This is the removable front cover of a low robot vehicle's base. Heights are from the floor, lengths forward from the drive axle.

- Meets the side panels at 294 mm, where the outside is 527 mm wide; may reach 430 mm forward. Covers heights 24 to 197.
- Behind it: a floor plate with a front arc of R432 centred 19 mm behind the axle, cut flat at 404.5 mm, with corners of R49.5; and a top plate at 192 to 197 high, whose edge lies 13 mm inside the cover's outline.
- A charging dock reaches two copper bars, each 100 x 6 mm, at 54.5 and 84.5 high. They sit in a flat block 140 mm wide, from 30 to 96 high, with its face at 404.5 mm.
- A light bar 355 mm long and 8 mm high shows at 175.5.
- Two mounting ribs are glued inside the corners.
- Takes knocks from shoes and trolleys. 120 a year.

At 120 a year a large, thin, curved cover suits vacuum forming, in ABS, which takes knocks, glue and paint. The wall is 4 mm, and 1 to 1.5 mm stays free to the floor plate.

The front is an arc of R437 that reaches 418 mm. Such an arc falls back 5.6 mm over the 70 mm from the middle to the end of the contact block, so the block would have to stand well behind the wall. I let a flat 8.5 mm into the lower front instead. Its inner face runs 1 mm ahead of the block, and it blends out into the arc between 96 and 140 mm high.

The shell draws off its tool forwards. Its sides already close in by 6 degrees or more, so it releases.

A 7 mm chamfer on top leans the edge in to within 0.4 mm of the top plate. Three slots are routed afterwards: two of 130 x 8 mm for the dock and one of 362 x 8.3 for the light.

The model, in CadQuery:

```python
"""Nose shell. The origin lies on the floor under the middle of the drive axle, and the nose points to -y."""

from math import radians, sqrt, tan
import cadquery as cq

WIDTH, NOSE_Y = 560, -418
SIDE_R, CORNER_R, CORNER_Y = 2650, 55, 333
SKIRT_Z, BASE_TOP, CHAMFER, WALL = 24, 197, 7, 4
SEAM_Y = 294
NOSE_DENT, DENT_BLEND = (8.5, 104, 140), 70  # depth, top of the flat, top of the ramp
STRIP_W, STRIP_H, STRIP_Z = 362, 8, 175.5
DOCK_W, DOCK_H, DOCK_Z = 130, 8, (54.5, 84.5)
PLAY = 0.3


def side_x(y):
    return WIDTH / 2 - SIDE_R + sqrt(SIDE_R**2 - y * y)


NOSE_R = (side_x(CORNER_Y) ** 2 + (NOSE_Y + CORNER_Y) ** 2) / (-2 * (NOSE_Y + CORNER_Y))


def plan(inset, z, height):
    """A round nose and two crowned sides, smaller all round by inset, cut off square behind the seam."""
    body = cq.Workplane("XY", origin=(0, -350, z)).rect(2 * WIDTH, 500).extrude(height)
    for x, y, radius in (
        (0, NOSE_Y + NOSE_R, NOSE_R),
        (WIDTH / 2 - SIDE_R, 0, SIDE_R),
        (SIDE_R - WIDTH / 2, 0, SIDE_R),
    ):
        body = body.intersect(cq.Workplane("XY", origin=(x, y, z)).circle(radius - inset).extrude(height))
    return body.edges("|Z").edges("<Y").fillet(CORNER_R - inset)


def dent(face, sizes, inset):
    """A flat that is let into the crowned nose and blends into a ramp."""
    depth, flat, ramp = sizes
    y, z = -(face - depth - inset), flat + inset * depth / (ramp - flat) / 2
    return (
        cq.Workplane("YZ")
        .polyline([(y, -50), (y - 3 * depth, -50), (y - 3 * depth, z + 3 * (ramp - flat)), (y, z)])
        .close()
        .extrude(WIDTH / 2, both=True)
        .edges(cq.selectors.NearestToPointSelector((0, y, z)))
        .fillet(DENT_BLEND + inset)
    )


def skirt_form(inset=0.0, spare=0.0):
    """The front of the base's body, smaller all round by inset, and running on by spare at the top and the bottom."""
    return (
        plan(inset, SKIRT_Z - spare, BASE_TOP - SKIRT_Z + 2 * spare)
        .faces(">Z")
        .edges()
        .chamfer(CHAMFER + spare + inset * tan(radians(22.5)))
        .cut(dent(-NOSE_Y, NOSE_DENT, inset))
    )


def skirt():
    return skirt_form().cut(skirt_form(WALL, 2))


def nose_slots(width, height, levels):
    return (
        cq.Workplane("XZ", origin=(0, NOSE_Y - 1, 0))
        .pushPoints([(0, z) for z in levels])
        .rect(width, height)
        .extrude(-60)
        .edges("|Y")
        .fillet(3.2)
    )


front = cq.Workplane("XY", origin=(0, -SEAM_Y - 100, 100)).box(2 * WIDTH, 200, 400)

result = (
    skirt()
    .intersect(front)
    .cut(nose_slots(STRIP_W, STRIP_H + PLAY, [STRIP_Z]))
    .cut(nose_slots(DOCK_W, DOCK_H, DOCK_Z))
)
```
